Beside the axis that turns a robot's tool sits its motor. One pair of spur gears brings the drive across and slows it to three fifths; this is the driven gear, 200 a year.
- Mating pinion: module 1.5, 39 teeth, 20°, centre distance 78 mm.
- Shaft: Ø20.02, with a 6 × 6 × 18 parallel key, its top 12.3 mm from the shaft's axis.
- Along the shaft: 22 mm between a shoulder and a spacer ring.
- Housing bore round it: Ø108.
- Peak torque 31 N m in both directions, up to 1,800 rpm, in grease.
- Play between the teeth shows at the tool, so it must be small.

Ratio and centre distance fix the teeth: 39 × 5/3 = 65, and 1.5 × (39 + 65) / 2 = 78. The tip diameter is 100.5, which clears the housing by 3.7 all round.

The gear is a plain disc as wide as its place on the shaft, 22. At peak the teeth carry 31.4 / 0.0488 = 644 N; with a form factor of about 2.3 that is 644 / (22 × 1.5) × 2.3 = 45 MPa at the root. Strength is no problem, so wear decides: in 16MnCr5 the flanks are case hardened over a tough core, and they keep their small play through constant reversing.

The blank is turned, the keyway cut and the teeth hobbed before hardening. The bore is ground afterwards to 20, so it presses on the shaft by 0.02 and leaves no play there. Chamfers of 0.5 at both ends of the bore start it straight.

The model, in FreeCAD:

```python
"""J6 wheel."""

import math
import FreeCAD as App
import Part
from FreeCAD import Vector

Z = Vector(0, 0, 1)
EVEN = lambda n, first=0: [first + 360 * k / n for k in range(n)]
G6_MODULE, G6_WHEEL, G6_WIDTH = 1.5, 65, 22
BACKLASH = 0.1


def polar(r, angle, z=0):
    return Vector(r * math.cos(math.radians(angle)), r * math.sin(math.radians(angle)), z)


def lathed(profile):
    """A profile (r, z) revolved about z."""
    points = [Vector(r, 0, z) for r, z in profile]
    return Part.Face(Part.makePolygon(points + points[:1])).revolve(Vector(0, 0, 0), Z, 360)


def tooth_gap(module, count, z):
    """The gap between two involute teeth of 20 degrees, on +x."""
    pitch_r = module * count / 2
    base_r, root_r, tip_r = pitch_r * math.cos(math.radians(20)), pitch_r - 1.25 * module, pitch_r + 1.2 * module
    involute = lambda a: math.tan(a) - a
    half = lambda r: math.degrees((math.pi * module / 2 + BACKLASH) / (2 * pitch_r) - involute(math.radians(20)) + involute(math.acos(min(base_r / r, 1))))
    start = max(base_r, pitch_r - 0.92 * module)
    radii = [start + (tip_r - start) * k / 4 for k in range(5)]
    root, fillet_middle = ((r, math.degrees(width * module / r)) for r, width in ((root_r, 0.25), (pitch_r - 1.12 * module, 0.42)))
    sides = []
    for side in (-1, 1):
        fillet = Part.Arc(*(polar(r, side * angle, z) for r, angle in (root, fillet_middle, (start, half(start)))))
        flank = Part.BSplineCurve()
        flank.interpolate([polar(r, side * half(r), z) for r in radii])
        sides.append((fillet.toShape(), flank.toShape()))
    (right_fillet, right_flank), (left_fillet, left_flank) = sides
    bottom = Part.LineSegment(polar(root_r, root[1], z), polar(root_r, -root[1], z)).toShape()
    top = Part.LineSegment(polar(tip_r, -half(tip_r), z), polar(tip_r, half(tip_r), z)).toShape()
    return Part.Face(Part.Wire([right_fillet, right_flank, top, left_flank, left_fillet, bottom]))


def cut_teeth(blank, module, count, z0, z1):
    """Leaves a tooth on +x."""
    gap = tooth_gap(module, count, z0).extrude(Z * (z1 - z0))
    return blank.cut([gap.rotated(Vector(0, 0, 0), Z, angle) for angle in EVEN(count, 180 / count)])


def keyway_top(shaft, key):
    return shaft / 2 + key[1] * 0.4 + 0.1


def cut_keyway(body, shaft, key, z0, z1):
    return body.cut(Part.makeBox(keyway_top(shaft, key), key[0], z1 - z0, Vector(0, -key[0] / 2, z0)))


J6_SHAFT = 20
J6_KEY = (6, 6, 18)
J6_WHEEL = [(J6_SHAFT / 2 + 0.5, 0), (G6_MODULE * (G6_WHEEL / 2 + 1), 0), (G6_MODULE * (G6_WHEEL / 2 + 1), G6_WIDTH), (J6_SHAFT / 2 + 0.5, G6_WIDTH),
            (J6_SHAFT / 2, G6_WIDTH - 0.5), (J6_SHAFT / 2, 0.5)]

# Half a tooth round, the seams fall in a tooth gap and in the keyway
gear = lathed(J6_WHEEL).rotated(Vector(0, 0, 0), Z, 180 / G6_WHEEL)
gear = cut_teeth(gear, G6_MODULE, G6_WHEEL, 0, G6_WIDTH)
gear = cut_keyway(gear, J6_SHAFT, J6_KEY, 0, G6_WIDTH)

result = gear
Part.show(result)
```
